- Needed: 1,200 a year, to close the resolver chamber at the back of an IP65 servo motor.
- Datum: the chamber's flat rear face.
- Chamber bore: 53 mm, with a tapered mouth. Leads lie against its wall from 9 mm inside the face.
- The turning shaft ends 2 mm inside the face; its nut, about 15 mm across corners, ends 3.1 mm inside.
- Four blind M3 threads, 7 mm deep, lie on a 30 mm radius at 45°. The face between them is solid outside a 27 mm radius.
- Heads of other screws stand proud outside a 68 mm circle.
- Service staff must get the cover off against its seal without prying at the joint.
- No load beyond handling and water jets.

Sealing decides this part. A turned spigot with an O-ring in its side seals whatever the screws' tension, so the plate can be thin. I cut it from 6061-T6 round bar.

- The plate is 66 mm across, inside the 68 mm circle of screw heads, and 2 mm thick.
- The spigot is 5.5 mm long, so it stops short of the leads. Its groove squeezes 1.5 mm cord to 1.2 mm.
- A 46 mm pocket as deep as the spigot clears the nut and leaves 2 mm before the shaft's end. The wall behind the O-ring groove is 2.3 mm.
- Four 3.4 mm holes take M3 screws.
- Two M3 threads at 0° and 180° stand over solid metal. Two of the cover's own screws, turned into them, push it off evenly. They lie outside the O-ring, so they don't leak.

CAD program (build123d, mm):

```python
"""Rear cover."""

from math import cos, radians, sin
from build123d import *

EDGE, LEAD_IN = 0.3, 0.5
SPIGOT_PLAY = 0.05
CORNERS = (45, 135, 225, 315)
CLEARANCE = {2.5: 2.7, 3: 3.4, 4: 4.5}
GROOVE_W = 2
GROOVE_DEPTH = 1.2
CHAMBER_D = 53
COVER_D, COVER_T, COVER_SPIGOT_L, COVER_POCKET_D, COVER_GROOVE = 66, 2, 5.5, 46, -4
COVER_SCREW_R = 30
JACK_ANGLES = (0, 180)  # two of the cover's screws, turned into these threads, push it off


def polar(r, angle):
    return r * cos(radians(angle)), r * sin(radians(angle))


COVER_SCREWS = [polar(COVER_SCREW_R, a) for a in CORNERS]
JACKS = [polar(COVER_SCREW_R, a) for a in JACK_ANGLES]


def ring_groove(d, z):
    """An O-ring groove in a spigot for a bore d, from z upward."""
    land, root = (d - SPIGOT_PLAY) / 2, d / 2 - GROOVE_DEPTH
    return [(land, z), (root, z), (root, z + GROOVE_W), (land, z + GROOVE_W)]


def section(points):
    """Half a round piece's section, from (radius, z) points."""
    with BuildSketch(Plane.XZ) as half:
        Polygon(*points, align=None)
    return half.sketch


def from_above(points, z):
    return [Pos(x, y, z) for x, y in points]


COVER_SPIGOT_R = (CHAMBER_D - SPIGOT_PLAY) / 2
COVER_OUTSIDE = [
    (COVER_SPIGOT_R - LEAD_IN, -COVER_SPIGOT_L), (COVER_SPIGOT_R, LEAD_IN - COVER_SPIGOT_L), (COVER_SPIGOT_R, 0),
    (COVER_D / 2, 0), (COVER_D / 2, COVER_T - EDGE), (COVER_D / 2 - EDGE, COVER_T),
]
COVER_POCKET = [(COVER_POCKET_D / 2 + EDGE, -COVER_SPIGOT_L), (COVER_POCKET_D / 2, EDGE - COVER_SPIGOT_L), (COVER_POCKET_D / 2, 0), (0, 0)]

with BuildPart() as cover:
    revolve(section(COVER_OUTSIDE + [(0, COVER_T)] + COVER_POCKET[::-1]), Axis.Z)
    revolve(section(ring_groove(CHAMBER_D, COVER_GROOVE)), Axis.Z, mode=Mode.SUBTRACT)
    with Locations(from_above(COVER_SCREWS, COVER_T)):
        Hole(CLEARANCE[3] / 2)
    with Locations(from_above(JACKS, COVER_T)):
        Hole(3 / 2)

result = cover.part
```
